Inside a mobile robot's frame, a 12 kg arm controller and a 4.5 kg inverter need a floor above the battery, and it must slide out sideways with its neighbours' posts in place. Measured from the middle of the frame, two 40 mm wide rails run lengthwise at y ±150, with M5 threads at x ±390 and an earthing thread at x -170, y 150; the posts' inner faces are at x ±426 and the frame ends at y ±170. The controller takes M5 screws on 384 x 100 about 200, 10.5, the inverter on 284 x 120 about -160, 10.5. Cables rise past it at y -107.5, between x -265 and 280, in a band about 30 mm wide. Dry, but shaken by the road; 30 a year.

A flat plate resting on both rails does this without folds, so it can slide out over them. I laser cut it from 4 mm 5052 aluminium, 832 x 336 mm, which leaves 10 mm to the posts at each end and 2 mm at each side.

The cables get one slot, 600 x 36 mm with 12 mm corners, so that leads with plugs on can pass and be moved later. Bare, its cut edges would lie 3 mm from cables that the road shakes, and could chafe them through to a short. So before any cable goes in, the slot gets 1.25 m of flexible plastic edge trim, glued in all round. It is 1.5 mm thick and has legs at most 4 mm deep, because the rail begins 4.5 mm away; that leaves 33 mm for the 30 mm band. Under the plate it stands out 1.5 mm, less than the clinch nuts' 2 mm, so the shelf needs no more lift to slide out over the rail. The slot runs right beside one rail and takes most of that edge's support away. So I check the plate as if it hung from the other rail alone: 16.5 kg at 119.5 mm is 19 N m, and over 600 mm of 4 mm plate that is 12 MPa.

Both units screw into M5 clinch nuts pressed in from below, in 6.4 mm holes, because nobody can reach a loose nut above the battery.

The part in build123d (millimetres):

```python
"""Shelf. The middle of the frame is at x -20, y 49.5 here, and the plate's underside at z = 0."""

import math
from functools import cache
from build123d import *

X = Vector(1, 0, 0)
Y = Vector(0, 1, 0)
Z = Vector(0, 0, 1)
CUT = Mode.SUBTRACT
CLEAR = {2: 2.4, 2.5: 2.9, 3: 3.4, 4: 4.5, 5: 5.5, 6: 6.6, 8: 9, 10: 11, 12: 13}
CLINCH_NUT = {4: (5.4, 7.9), 5: (6.4, 8.7)}
TUBE = 40
FRAME_X = (-486, 446)
FRAME_Y = (-120.5, 219.5)
FRAME_MID = Vector(sum(FRAME_X) / 2, sum(FRAME_Y) / 2, 0)
POST_X = (FRAME_X[0] + TUBE / 2, FRAME_X[1] - TUBE / 2)
POST_Y = (FRAME_Y[0] + TUBE / 2, FRAME_Y[1] - TUBE / 2)
RAIL_TOP_HOLES = (-390, -170, 170, 390)
CONTROLLER_AT = (180, 60)
CONTROLLER_HOLES = (384, 100)
INVERTER_AT = (-180, 60)
INVERTER_HOLES = (284, 120)
SHELF_T, SHELF_PORT = 4, (-20, -58, 600, 36)  # x, y, length, width


def outline(points, plane=Plane.XY):
    """A sketch through corners (x, y); a third number rounds a corner, or chamfers it if negative."""
    corners = []
    for before, here, after in zip(points[-1:] + points[:-1], points, points[1:] + points[:1]):
        p, size = Vector(here[:2]), here[2] if len(here) > 2 else 0
        u, v = (Vector(before[:2]) - p).normalized(), (Vector(after[:2]) - p).normalized()
        if size > 0:
            half = math.radians(u.get_angle(v)) / 2
            run = size / math.tan(half)
            corners.append([p + u * run, p + (u + v).normalized() * size * (1 / math.sin(half) - 1), p + v * run])
        else:
            corners.append([p - u * size, p - v * size] if size else [p])
    with BuildSketch(plane) as sketch:
        with BuildLine():
            for corner, following in zip(corners, corners[1:] + corners[:1]):
                if len(corner) > 1:
                    (ThreePointArc if len(corner) == 3 else Line)(*corner)
                if (following[0] - corner[-1]).length > 1e-6:
                    Line(corner[-1], following[0])
        make_face()
    return sketch.sketch


def prism(points, way, start, end, mode=Mode.ADD):
    """Extrudes corners along X (given as y, z), Y (x, z) or Z (x, y)."""
    plane = Plane.YZ.offset(start) if way == X else Plane.XZ.offset(-start) if way == Y else Plane.XY.offset(start)
    extrude(outline(points, plane), end - start, dir=way, mode=mode)


def block(xs, ys, zs, r=0, way=Z, mode=Mode.ADD):
    """A block between limits, or centred where one size is given; its edges along way are rounded."""
    spans = [s if isinstance(s, tuple) else (-s / 2, s / 2) for s in (xs, ys, zs)]
    along = spans.pop([X, Y, Z].index(way))
    (a, b), (c, d) = spans
    prism([(a, c, r), (b, c, r), (b, d, r), (a, d, r)], way, *along, mode)


def facing(points, way):
    return [Plane(Vector(p), z_dir=way).location for p in points]


@cache
def stepped(*corners):
    """The body of a hole with a countersink or a step."""
    return Solid.revolve(Face(Wire.make_polygon([(r, 0, z) for r, z in corners])), 360, Axis.Z).rotate(Axis.Z, 37)


def holes(places, d, depth, sink=0):
    """Holes into the faces that the places stand on, countersunk to the diameter sink."""
    with Locations(*places):
        if sink:
            add(stepped((0, 0), (sink / 2, 0), (d / 2, (d - sink) / 2), (d / 2, -depth), (0, -depth)), mode=CUT)
        else:
            Cylinder(d / 2, depth, align=(Align.CENTER, Align.CENTER, Align.MAX), mode=CUT)


def grid(size, z=0, at=(0, 0)):
    return [Vector(at[0] + i * size[0] / 2, at[1] + j * size[1] / 2, z) for i in (-1, 1) for j in (-1, 1)]


def rail_top_screws(z, xs):
    return facing([(FRAME_MID.X + x, y, z) for x in xs for y in POST_Y], Z)


def earth_point(z):
    return Pos(FRAME_MID.X + RAIL_TOP_HOLES[1], POST_Y[1], z)


def shelf_nuts():
    return facing(grid(CONTROLLER_HOLES, 0, CONTROLLER_AT) + grid(INVERTER_HOLES, 0, INVERTER_AT), -Z)


half, (x, y, length, width) = (POST_X[1] - POST_X[0] - TUBE) / 2 - 10, SHELF_PORT
with BuildPart() as shelf:
    block((FRAME_MID.X - half, FRAME_MID.X + half), (FRAME_Y[0] + 2, FRAME_Y[1] - 2), (0, SHELF_T), 4)
    block((x - length / 2, x + length / 2), (y - width / 2, y + width / 2), (0, SHELF_T), 12, mode=CUT)  # gets 1.5 mm edge trim, glued in all round
    holes(rail_top_screws(SHELF_T, RAIL_TOP_HOLES[::3]) + [earth_point(SHELF_T)], CLEAR[5], SHELF_T)
    holes(shelf_nuts(), CLINCH_NUT[5][0], SHELF_T)

result = shelf.part
```
